A hollow rod helps to hold a fixed piston, and brings it the air that closes a gripper jaw. The jaw slides along it. Distances run outward from the hub's face, in mm.

- Hub: M5 × 0.5 thread, 7.5 deep, under a seat of 5.8 diameter and 1.5 depth for a 4 × 1 O-ring. Air arrives at the bottom of this hole.
- Piston: from 28 to 33.5. Hole 5.2, 3.6 deep, then 4.1 through. Fixed by an M4 nut; sealed by a 3.5 × 1 O-ring.
- Jaw seal: 1.5 cord in an 8.65 groove. It slides between 3 and 25 and is fitted over the free end.
- The jaw's bush has a 6.25 bore with a 90° mouth, 7.65 wide, toward the hub. With the jaw shut, this mouth stands at 0.5.
- Air must leave just before the piston, where the jaw's passage is 6.6 wide.
- 8 bar, 122 N of pull, 144 N of push; 1.5 million cycles; 900 a year.

The seal's track decides this rod. At 6 mm diameter the cord is squeezed 12%, right for a sliding seal, and tempered 420 stainless takes a polish and resists rust.

The track ends at 25 mm in a 20° cone down to 5.12 mm. A fitted seal has a bore of 5.65, so it passes the end freely and rides up the cone. The 1.5 mm cross hole for the air sits at 27.1 mm, beyond the cone, where the seal never slides over it in use.

A 2.9 mm airway is drilled from the hub end and stops short of the piston, so closing air can't reach the far side. An O-ring groove on the spigot seals the piston's hole.

A 7.2 mm flange seats on the hub. The outer end has an M4 thread and a 2 mm hexagon socket, so a key can hold the rod against its nut.

The model, in FreeCAD:

```python
"""Closing rod."""

from math import cos, pi, radians, sin, tan

import FreeCAD as App
import Part
from FreeCAD import Vector

DRILL_POINT = 140
EDGE = 0.4
ROD_D = 6
ROD_L = 28
ROD_FLANGE_D, ROD_FLANGE_T = 7.2, 0.4
ROD_ROOT = ROD_FLANGE_T + (ROD_FLANGE_D - ROD_D) / 2
ROD_RUN, ROD_TAPER = 25, 20  # the seal's track ends in a cone that leads the seal on
STUD_D = 5
STUD_L = 6.7
NECK_D = 4.2
SMALL_GLAND_W = 1.5
PISTON_HOLE_D = 5.2
SPIGOT_L, SPIGOT_LAND, SPIGOT_EDGE = 3.6, 1.1, 0.1  # its end bears on the floor of the piston's hole
SPIGOT_GLAND_D = 3.6
SPIGOT_D = PISTON_HOLE_D - 0.08
TAPER_END = ROD_RUN + (ROD_D - SPIGOT_D) / 2 / tan(radians(ROD_TAPER))
TAIL_D, TAIL_L = 4, 5.8  # M4
ROD_END = ROD_L + SPIGOT_L + TAIL_L
AIRWAY_D, AIRWAY_DEPTH = 2.9, 34
OUTLET_D, OUTLET_Z = 1.5, 27.1  # beyond the cone, where the seal never touches
KEY_AF, KEY_SOCKET, KEY_DEPTH = 2, 2.04, 2  # for an ISO 2936 hexagon key
KEY_PILOT_DEPTH = {"opening": 12, "closing": 3}  # the deep one meets the airway


def point_length(d):
    return d / 2 / tan(radians(DRILL_POINT / 2))


def half_section(points):
    """The face that a turned piece is revolved from; points are (diameter, z)."""
    corners = [Vector(d / 2, 0, z) for d, z in points]
    return Part.Face(Part.makePolygon(corners + corners[:1]))


def turned(points):
    return half_section(points).revolve(Vector(0, 0, 0), Vector(0, 0, 1), 360)


def hexagon(across_flats, z):
    r = across_flats / 2 / cos(pi / 6)
    corners = [Vector(r * cos(i * pi / 3), r * sin(i * pi / 3), z) for i in range(6)]
    return Part.Face(Part.makePolygon(corners + corners[:1]))


kind = "closing"

gland, tail = ROD_L + SPIGOT_LAND, ROD_L + SPIGOT_L
part = turned([
    (0, -STUD_L), (STUD_D - 2 * EDGE, -STUD_L), (STUD_D, EDGE - STUD_L), (STUD_D, -SMALL_GLAND_W),
    (NECK_D, -SMALL_GLAND_W), (NECK_D, 0), (ROD_FLANGE_D, 0), (ROD_FLANGE_D, ROD_FLANGE_T),
    (ROD_D, ROD_ROOT), (ROD_D, ROD_RUN), (SPIGOT_D, TAPER_END),
    (SPIGOT_D, gland), (SPIGOT_GLAND_D, gland), (SPIGOT_GLAND_D, gland + SMALL_GLAND_W),
    (SPIGOT_D, gland + SMALL_GLAND_W), (SPIGOT_D, tail - SPIGOT_EDGE), (SPIGOT_D - 2 * SPIGOT_EDGE, tail),
    (TAIL_D, tail), (TAIL_D, ROD_END - EDGE), (TAIL_D - 2 * EDGE, ROD_END), (0, ROD_END)])

airway_end = AIRWAY_DEPTH - STUD_L
part = part.cut(turned([
    (0, -STUD_L), (AIRWAY_D, -STUD_L), (AIRWAY_D, airway_end), (0, airway_end + point_length(AIRWAY_D))]))

pilot_end = ROD_END - KEY_PILOT_DEPTH[kind]
part = part.cut(turned([
    (0, ROD_END), (KEY_AF, ROD_END), (KEY_AF, pilot_end), (0, pilot_end - point_length(KEY_AF))]))
part = part.cut(hexagon(KEY_SOCKET, ROD_END).extrude(Vector(0, 0, -KEY_DEPTH)))

if kind == "closing":
    part = part.cut(Part.makeCylinder(OUTLET_D / 2, 2 * ROD_D, Vector(0, -ROD_D, OUTLET_Z), Vector(0, 1, 0)))

result = part.removeSplitter()
Part.show(result)
```
